- A threaded entry into a stainless coolant bath. One serves in the floor for a temperature probe, one in the rear wall for a return hose elbow; both places use the same part.
- Bath sheet: 1.5 mm thick in the floor, 1 mm in the wall, with a 17.2 mm hole. The joint must be permanent and watertight.
- The sheet carries 20 mm of foam outside. Under the floor's foam comes a 1.5 mm steel shelf with a 22 mm hole. The thread's mouth must be reachable beyond all of these.
- Probe: G1/4 thread 12 mm long, 6 mm stem, sealed by a flat copper ring of 14 × 18 × 1.5 mm.
- Elbow: R1/4 taper thread 11 mm long, sealed with tape, 8 mm waterway.
- Water or glycol mix down to -15 °C, under 0.3 bar.
- 800 a year.

Sheet of 1 to 1.5 mm can't hold a G1/4 thread, so the thread goes into a boss welded to it. I turn it from 304 bar, which welds to the bath without a change of metal.

A spigot of 17 mm diameter and 1.5 mm length enters the hole with 0.1 mm all round. It centres the boss and ends flush inside the floor. The 19 mm body forms a shoulder that sets the depth.

The body is 23 mm long. That passes 20 mm of foam and the 1.5 mm shelf, and leaves the mouth 1.5 mm proud. In the shelf's 22 mm hole it has 1.5 mm all round.

The G1/4 thread is 14 mm deep, more than either fitting needs. It stops 9 mm short of the shoulder, away from the weld's heat. Beyond it an 11.8 mm bore passes the probe's stem and does not throttle the elbow. The flat end face covers the whole 18 mm copper ring.

CAD program (CadQuery, mm):

```python
"""Probe boss."""

import cadquery as cq

BATH_FLOOR_T = 1.5
BOSS_D = 19
BOSS_L = 23
G14 = 13.157
G14_CORE = 11.8
G14_DEPTH = 14

boss = (
    cq.Workplane("XY")
    .circle(BOSS_D / 2)
    .extrude(-BOSS_L)
    .union(cq.Workplane("XY").circle(BOSS_D / 2 - 1).extrude(BATH_FLOOR_T))
    .cut(
        cq.Workplane("XY", origin=(0, 0, -BOSS_L))
        .circle(G14_CORE / 2)
        .extrude(BOSS_L + BATH_FLOOR_T)
    )
    .cut(
        cq.Workplane("XY", origin=(0, 0, -BOSS_L))
        .circle(G14 / 2)
        .extrude(G14_DEPTH)
    )
)

result = boss
```
